- Holds a robot's hip gear on the side of its yaw hub, and takes the top of a gas spring.
- Datum: hip axis; x outward, z up; y = 0 on the hub's side face, y positive toward the thigh.
- Gear: 113 mm nose through the plate, flange behind it at y = 0, twelve M6 screws on a 125 mm circle, at 20 degrees and every 30 from there.
- Hub: M8 threads at (-112, -40) and (-82, -14); 6 mm pins, 13 mm proud, at (-112, -14) and (-82, -40).
- Gas spring: 400 N on a 12 mm post behind the plate at (-15, 122), tapped M6.
- The thigh's stop dog, y = 18 to 32, has ends of 6.5 mm radius, 63.3 mm out. They must halt at 53 and -103 degrees.
- Covers need four M3 threads.
- Load: 300 N m at the hub joint, 360 N m peak at the stops.
- 30 a year.

The stops choose the material. At 360 N m the dog pushes with 5.7 kN, 11.5 mm above the plate. A 13 mm round lug, which just fits between the gear's seat and the ring's edge, then sees 303 MPa. That would bend 6061, which yields near 275; 7075 holds it. I mill the lugs in one piece with the plate, 15 mm high, at 65 and -115 degrees.

The ring is 10 mm thick and 140 mm across, with the gear's seat bored and its screws tapped straight through. The tongue on the hub is 15 mm thick, so the pins bear over their full 13 mm. If the two pins, 39.7 mm apart, took all of the 300 N m, each would carry 7.6 kN, or 97 MPa on the hole.

A horn rises from the ring to the gas spring's post, which an M6 screw holds from the front.

The model, in FreeCAD:

```python
"""Hip plate. The ring that takes the hip gear, its tongue, its two stops and the horn for the gas spring.

The origin is on the yaw axis, not at the brief's datum: the hip (pitch) axis is at x = 150, z = 0, and the hub's side face at y = 26.
"""

import math
import FreeCAD as App
import Part
from FreeCAD import Vector


class Stop:
    """Two round lugs on a gear's ring, between its bolts."""

    def __init__(self, r, d, lugs, high):
        self.r, self.d, self.lugs, self.high = r, d, lugs, high


class Gear:
    def __init__(self, nose, front, bolts, bolt, bolt_circle):
        self.nose, self.front = nose, front
        self.bolts, self.bolt, self.bolt_circle = bolts, bolt, bolt_circle


class Bore:
    def __init__(self, at, along, d, depth, tap=0, thread=0, ream=False):
        self.at, self.along, self.d, self.depth = at, along, d, depth
        self.tap, self.thread, self.ream = tap, thread, ream


COXA = 150
DOWEL_D = 6
YAW_OUT = -4
HUB_BOTTOM = -50
PITCH_OUT, RING_T, HIP_RING_R, WEB_BACK, TONGUE_T = 58, 10, 70, 27, 15
HIP_STOP = Stop(r=63.3, d=13, lugs=(-115, 65), high=15)
LAP_SCREWS, LAP_DOWELS = ((38, -40), (68, -14)), ((38, -14), (68, -40))
PILOT_PLAY = 0.03
GAS_HIP = (-15, 122)
LUG_R = 10
SHELL_THREAD = 8
HIP_SHELL_SCREWS = (35, -85)
CHEEK_SCREWS = ((-22, 88), (-18, 104))
GEAR_32 = Gear(nose=113, front=32, bolts=12, bolt=6, bolt_circle=125)
SLIP = 0.02
HIP_CLOCK = 65
THREAD = {3: (0.5, 3.4), 4: (0.7, 4.5), 5: (0.8, 5.5), 6: (1, 6.6), 8: (1.25, 9), 10: (1.5, 11), 12: (1.75, 13.5)}
EDGE = 0.4
Y = Vector(0, 1, 0)


def sideways(r, angle, y=0.0):
    """A point of a leg's side view, at an angle from x toward z."""
    return Vector(r * math.cos(math.radians(angle)), y, r * math.sin(math.radians(angle)))


def clear(at, along, m, depth):
    return Bore(at, along, THREAD[m][1], depth)


def tapped(at, along, m, thread, through=False):
    pitch = THREAD[m][0]
    return Bore(at, along, round(m - pitch + 0.01, 1), thread + (0 if through else 2 * pitch), m, thread)


def rod(at, along, d, length):
    return Part.makeCylinder(d / 2, length, at, along)


def reamed(at, along, d, depth):
    return Bore(at, along, d, depth, ream=True)


def lead_in(at, along, d):
    return Part.makeCone(d / 2 + EDGE + 0.5, d / 2 - 0.5, EDGE + 1, at - along * 0.5, along)


def seat_bore(shape, at, along, d, depth):
    return shape.cut(rod(at, along, d, depth)).cut(lead_in(at, along, d))


def drill(shape, holes):
    tools = [rod(h.at - h.along, h.along, h.d, h.depth + 1) for h in holes if h.depth > h.thread]
    threads = [rod(h.at - h.along, h.along, h.tap, h.thread + 1) for h in holes if h.tap]
    leads = [lead_in(h.at, h.along, h.d) for h in holes if h.ream]
    for some in (tools, threads, leads):
        if some:
            shape = shape.cut(some)
    return shape


def belt(*circles):
    """The side view of a belt round circles (x, z, r), listed anticlockwise."""
    normals = [math.degrees(math.atan2(b[1] - a[1], b[0] - a[0]) - math.acos((a[2] - b[2]) / math.dist(a[:2], b[:2]))) for a, b in zip(circles, circles[1:] + circles[:1])]
    on = lambda c, angle: Vector(c[0], 0, c[1]) + sideways(c[2], angle)
    edges = []
    for k, c in enumerate(circles):
        before, after = normals[k - 1], normals[k]
        edges.append(Part.Arc(on(c, before), on(c, before + (after - before) % 360 / 2), on(c, after)).toShape())
        edges.append(Part.LineSegment(on(c, after), on(circles[(k + 1) % len(circles)], after)).toShape())
    return Part.Face(Part.Wire(edges))


def oblong(x0, x1, z0, z1, r):
    return belt((x0 + r, z0 + r, r), (x1 - r, z0 + r, r), (x1 - r, z1 - r, r), (x0 + r, z1 - r, r))


def across(outline, y0, y1):
    """A side view round the pitch axis, extruded across the leg from y0 to y1."""
    return outline.translated(PITCH_AXIS + Y * y0).extrude(Y * (y1 - y0))


def ring_bolts(gear, clock, y):
    """The gear's bolts in a leg's side view."""
    return [sideways(gear.bolt_circle / 2, clock + 360 * (k + 0.5) / gear.bolts, y) for k in range(gear.bolts)]


HIP_RING_Y = PITCH_OUT - GEAR_32.front
PITCH_AXIS = Vector(COXA, 0, 0)
HIP_PLATE_Y, TONGUE_Y = HIP_RING_Y + RING_T, HIP_RING_Y + TONGUE_T
HIP_PLATE_HOLES = ([tapped(PITCH_AXIS + p, Y, GEAR_32.bolt, RING_T, True) for p in ring_bolts(GEAR_32, HIP_CLOCK, HIP_RING_Y)]
                   + [clear(PITCH_AXIS + Vector(GAS_HIP[0], HIP_RING_Y, GAS_HIP[1]), Y, 6, RING_T)]
                   + [tapped(PITCH_AXIS + Vector(x, HIP_RING_Y, z), Y, 3, RING_T, True) for x, z in CHEEK_SCREWS]
                   + [clear(Vector(x, HIP_RING_Y, z), Y, 8, TONGUE_T) for x, z in LAP_SCREWS]
                   + [reamed(Vector(x, HIP_RING_Y, z), Y, DOWEL_D + SLIP, TONGUE_T) for x, z in LAP_DOWELS]
                   + [tapped(PITCH_AXIS + sideways(HIP_RING_R, a, HIP_RING_Y + RING_T / 2), sideways(-1, a), 3, SHELL_THREAD) for a in HIP_SHELL_SCREWS])


def hip_plate():
    """The ring, the horn and the tongue, with the corners between them filleted for the cutter."""
    ring = rod(PITCH_AXIS + Y * HIP_RING_Y, Y, 2 * HIP_RING_R, RING_T)
    horn = across(belt((GAS_HIP[0], GAS_HIP[1], LUG_R), (-28, 45, 16)), HIP_RING_Y, HIP_PLATE_Y)
    web = across(oblong(WEB_BACK - COXA, -30, HUB_BOTTOM, YAW_OUT, 6), HIP_RING_Y, HIP_PLATE_Y)
    joined = ring.fuse([horn, web]).removeSplitter()
    # the corners are on the ring's rim, on the side away from its seam
    corners = [e for e in joined.Edges
               if e.CenterOfMass.x < COXA - 1
               and abs(math.hypot(e.CenterOfMass.x - COXA, e.CenterOfMass.z) - HIP_RING_R) < 1e-4]
    return joined.makeFillet(10, corners)


def tongue():
    """The thick part of the tongue, up to the gear's bolts."""
    thick = across(oblong(WEB_BACK - COXA, -30, HUB_BOTTOM, YAW_OUT, 6), HIP_PLATE_Y, TONGUE_Y)
    return thick.cut(rod(PITCH_AXIS + Y * (HIP_PLATE_Y - 1), Y, GEAR_32.bolt_circle + 9, TONGUE_T - RING_T + 2))


lugs = [rod(PITCH_AXIS + sideways(HIP_STOP.r, a, HIP_PLATE_Y), Y, HIP_STOP.d, HIP_STOP.high) for a in HIP_STOP.lugs]
plate = hip_plate().fuse([tongue()] + lugs).removeSplitter()
plate = seat_bore(plate, PITCH_AXIS + Y * HIP_RING_Y, Y, GEAR_32.nose + PILOT_PLAY, RING_T + HIP_STOP.high)
plate = drill(plate, HIP_PLATE_HOLES)

result = plate.removeSplitter()
Part.show(result)
```
